Closing piece and landing leg for the end of a drone's front arm. Datum: rotor axis at the arm's top face, x outward, z up; the ground is at z -40.3.

The arm is open below, with its rim at z -10.8. Its round pod has an inner radius of 8.1 mm, and its motor channel is 9.2 mm wide and open to x -31.8. Below z -6.5 the pod's wall is missing over 63 degrees to each side of the outer end; close that too. Bosses with 1.1 mm pilot holes end at z -8.3, at (-10.3, ±6.95). Under each boss the arm's flank has a notch 4.6 mm wide, up to z -8.3.

The motor is 7 mm in diameter, from x -10 to -30, with its axis at z -5.6, and must be held up in the arm. A pinion 4.1 mm in diameter turns at x -8.5 to -5. It drives a crown wheel on the rotor shaft, whose teeth reach down to z -4.1 and whose hub ends at z -7.45. The rotor shaft's foot is at z -10.3; its lower bush, 3 mm in diameter and 2 long, starts at z -9.7. When a rotor is pressed on, this piece must back the shaft.

Landing puts 5 N upward on the foot. Clip-on rotor guards need a socket at the outer end. 400,000 a year.

One ABS moulding does all these jobs, so bush, motor and leg share one location. Two arcs rise into the pod's bore with 0.08 mm of play and centre the piece. They leave a gap for the pinion. Two screws hold it.

A tongue closes the motor's channel to x -31.6, and two saddles on it press the can up into the arm. The bush sits in a bore with three crush ribs. Below it a 2.3 mm hole ends 0.25 mm under the shaft's foot, on solid material that stops the shaft when a rotor is pressed on.

The leg is 28.5 mm long and tapers from 9.2 x 11.8 to 4.6 x 6.6 mm. It is cored from above to walls of about 1 mm, round a column under the bush, and a 2.4 mm hole cores the foot. Braces carry a knock on the foot to the screws.

A skirt fills the missing pod wall and has a 4.2 x 2.7 mm guard socket, which needs a side core. Two small pegs stand under the plate.

The part in build123d (millimetres):

```python
"""Front pod base."""

import math
from build123d import *

WALL = 1.1
DRAFT = 1
SHUT_OFF = 3.5  # lean of the steps and notches in a rim, where the mould's halves shut on each other
PILOT = 1.1
CLEAR = 1.6
SINK = 3
ROTOR = {"front": (80, -62, 40.3), "rear": (77, 63, 25.6)}  # rotor axis, at the arm's top face
ARM_W = {"front": 11, "rear": 9.1}
ARM_H, POD_D = 10.8, 18.1
EAR_X = -10.3
EAR_OUT = 1.45
EAR_D = 4.4
EAR_Z = -8.3
EAR_SINK = 0.5
SKIRT_R, SKIRT_Z, SKIRT_ANGLE = (8.7, 10.2), -6.5, 62
GUARD_SOCKET = (4.2, -10.3, -7.6)
BASE_Z, BASE_END = -11.8, -31.6
BASE_SPIGOT = {"front": (108, 84, -6.7), "rear": (95, 50, -9.5)}  # arcs that pilot in the pod's bore: middle, span and top
LEG_TOP, LEG_FOOT = (3.4, 9.2, 11.8), (2.2, 4.6, 6.6)  # middle, depth, width
PEG_AT, PEG_D, PEG_H = (-5.2, 4.6), 2.2, 1.8
MOTOR_D = 7
MOTOR_L = 20
MOTOR_X, MOTOR_Z, SADDLE_X = -10, -5.6, (-14.35, -27.8)
SHAFT_Z = -10.3
SHAFT_HOLE = 2.3
PRESS = 0.03
CRUSH = 0.09
BUSH_D = 3
BUSH_L = 2
BUSH_Z = (-9.7, -2)
WHEEL_FLOAT = (0.25, 0.05)  # under the wheel's hub and the shaft's foot, and over the hub; lift holds it against the upper bush, which sets the mesh
SIDES = (1, -1)
KINDS = ("front", "rear")
CUT = Mode.SUBTRACT


def lean(height, draft=DRAFT):
    return height * math.tan(math.radians(draft))


def polar(r, angle):
    return r * math.cos(math.radians(angle)), r * math.sin(math.radians(angle))


def both(*shapes, about=Plane.YZ):
    return [s for shape in shapes for s in (shape, shape.mirror(about))]


def plan(points, inset=0, r=0):
    with BuildSketch() as sketch:
        turn = sum(a[0] * b[1] - a[1] * b[0] for a, b in zip(points, [*points[1:], points[0]]))
        Polygon(*(points if turn > 0 else points[::-1]), align=None)
        if inset:
            offset(amount=-inset, kind=Kind.INTERSECTION)
        if r:
            fillet(sketch.vertices(), r)
    return sketch.face()


def oblong(x0, x1, y0, y1, inset=0, r=0):
    return plan([(x0 + inset, y0 + inset), (x1 - inset, y0 + inset), (x1 - inset, y1 - inset), (x0 + inset, y1 - inset)], r=r)


def tapered(face, z0, z1, draft=DRAFT):
    """The face at height z0, leaning in on its way to z1."""
    solid = Solid.extrude(Pos(0, 0, z0) * face, (0, 0, z1 - z0))
    walls = [f for f in solid.faces() if abs(f.normal_at().Z) < 0.5]
    return solid.draft(walls, Plane((0, 0, z0), z_dir=(0, 0, z1 - z0)), draft) if draft else solid


def rib(x0, x1, y0, y1, z0, z1, draft=0.6):
    return tapered(oblong(x0, x1, y0, y1), z0, z1, draft)


def peg(x, y, z0, z1, d, draft=0.6):
    """A round boss or core pin: diameter d at z0, narrowing toward z1."""
    at, h = Plane((x, y, z0), x_dir=(1, 0, 0), z_dir=(0, 0, z1 - z0)), abs(z1 - z0)
    return Solid.make_cone(d / 2, d / 2 - lean(h, draft), h, at) if draft else Solid.make_cylinder(d / 2, h, at)


def pilot(x, y, z0, z1, d=PILOT, draft=0):
    """A hole with a lead-in, entered at z0."""
    return [peg(x, y, z0, z1, d, draft), peg(x, y, z0, z0 + math.copysign(0.3, z1 - z0), d + 0.4, 40)]


def crush_seat(z0, z1, d):
    """A bore with a lead-in and three crush ribs, for a smooth part of diameter d."""
    bore, lead_in = pilot(0, 0, z0, z1, d - PRESS)
    return [bore & tapered(plan([polar(d - CRUSH, angle) for angle in (0, 120, 240)]), z0, z1, 0), lead_in]


def turned(points, angle=360):
    """An outline in radius and z, revolved evenly about +x."""
    return Rot(0, 0, -angle / 2) * Solid.revolve(Plane.XZ * plan(points), angle, Axis.Z)


def ear_y(kind):
    return ARM_W[kind] / 2 + EAR_OUT


def skirt_sector(angle):
    """The pod's outer end under the skirt's top edge, so many degrees to each side; its ends lean."""
    return tapered(plan([(0, 0), polar(25, -angle), (30, 0), polar(25, angle)]), SKIRT_Z + 0.05, BASE_Z - 1, -SHUT_OFF)


def motor_bed(d):
    return Plane((MOTOR_X, 0, MOTOR_Z), z_dir=(-1, 0, 0)).location * peg(0, 0, 0, MOTOR_L + 0.1, d, 0)


def channel(kind):
    """Half the width of what closes the arm's channel."""
    return ARM_W[kind] / 2 + lean(ARM_H) - WALL - 0.1


def leg(inset=0, top=BASE_Z, foot=-ROTOR["front"][2]):
    sections = []
    for z in (top, foot):
        f = (z - BASE_Z) / (-ROTOR["front"][2] - BASE_Z)
        x, deep, wide = (a + f * (b - a) for a, b in zip(LEG_TOP, LEG_FOOT))
        sections.append(Pos(x, 0, z) * oblong(-deep / 2, deep / 2, -wide / 2, wide / 2, inset, deep * 0.45 - inset).outer_wire())
    return Solid.make_loft(sections, ruled=True)


def guard_socket(reach=12):
    wide, floor, roof = GUARD_SOCKET
    return Plane((12, 0, (floor + roof) / 2), x_dir=(0, 1, 0), z_dir=(1, 0, 0)).location * tapered(oblong(-wide / 2, wide / 2, (floor - roof) / 2, (roof - floor) / 2, -lean(reach - 12), 0.4), reach - 12, -4.2)


def make_pod_base(kind):
    """Closes the pod and the motor's bed, and carries the lower bush. The floor under it backs the shaft when a hub is pressed on."""
    half, y, (r0, r1), seat = channel(kind), ear_y(kind), SKIRT_R, BUSH_D + 2
    with BuildPart() as saddles:
        add([rib(x - 0.6, x + 0.6, 0.2 - half, half - 0.2, -ARM_H + 0.4, MOTOR_Z - 2.7) for x in SADDLE_X])
        add(motor_bed(MOTOR_D), mode=CUT)
    with BuildPart() as base:
        add([peg(0, 0, BASE_Z, -ARM_H, POD_D + 0.45), rib(EAR_X - 1.6, -5, 0.3 - y, y - 0.3, BASE_Z, -ARM_H)])
        add([peg(EAR_X, side * y, BASE_Z, EAR_Z, EAR_D) for side in SIDES])
        add(turned([(r0 - 0.1, BASE_Z), (r1, BASE_Z), (r1 - 0.15, SKIRT_Z - 0.4), (r1 - 0.5, SKIRT_Z), (r0, SKIRT_Z)], 180) & skirt_sector(SKIRT_ANGLE))
        add([rib(BASE_END, EAR_X + 1, -half, half, -ARM_H, WALL - ARM_H, DRAFT), saddles.part])
        r, (middle, span, top) = POD_D / 2 + lean(ARM_H) - WALL - 0.08, BASE_SPIGOT[kind]
        spigot = [(r - 1.1, -ARM_H - 0.2), (r, -ARM_H - 0.2), (r - lean(top + ARM_H), top - 0.4), (r - 0.35, top), (r - 1.05, top)]
        add([Rot(0, 0, side * middle) * turned(spigot, span) for side in SIDES])
        add([peg(PEG_AT[0], side * PEG_AT[1], BASE_Z + 0.1, BASE_Z - PEG_H, PEG_D, 10) for side in SIDES])
        if kind == "front":
            add(leg())
            fillet(base.faces().sort_by(Axis.Z)[0].edges(), 0.9)
            add(leg_room(), mode=CUT)
            add(both(*leg_braces(), about=Plane.XZ))
            add(peg(LEG_FOOT[0], 0, -ROTOR[kind][2] - 1, -ROTOR[kind][2] + 8, 2.4), mode=CUT)
        add(peg(0, 0, BASE_Z + 0.3, BUSH_Z[0] + BUSH_L - 0.2, seat))
        add([*crush_seat(BUSH_Z[0] + BUSH_L - 0.2, BUSH_Z[0], BUSH_D), peg(0, 0, BUSH_Z[0] + 1, SHAFT_Z - WHEEL_FLOAT[0], SHAFT_HOLE, 0), guard_socket()], mode=CUT)
        add(both(peg(EAR_X, y, BASE_Z - 1, BASE_Z + EAR_SINK, SINK - 0.1, 0), peg(EAR_X, y, BASE_Z, 0, CLEAR, 0), about=Plane.XZ), mode=CUT)
    return base.part


def leg_braces():
    """They carry a knock on the foot from the spigot to the screws' ears."""
    y, floor = channel("front") - 0.05, -ARM_H - 0.3
    return [rib(EAR_X - 2, -6, y - 1, y, floor, BASE_SPIGOT["front"][2] - 0.2), rib(EAR_X - 1.4, EAR_X + 1.4, y - 0.5, ear_y("front"), floor, EAR_Z - 0.15)]


def leg_room(inset=1):
    """The leg is cored from above, round the column under the bush."""
    with BuildPart() as room:
        add(leg(inset, -ARM_H + 0.1, -ROTOR["front"][2] + 9 + inset))
        add(peg(0, 0, -ROTOR["front"][2], 0, BUSH_D + 0.9 + 2 * inset), mode=CUT)
    return room.part


result = [make_pod_base(kind) for kind in KINDS if kind == 'front'][0]
```
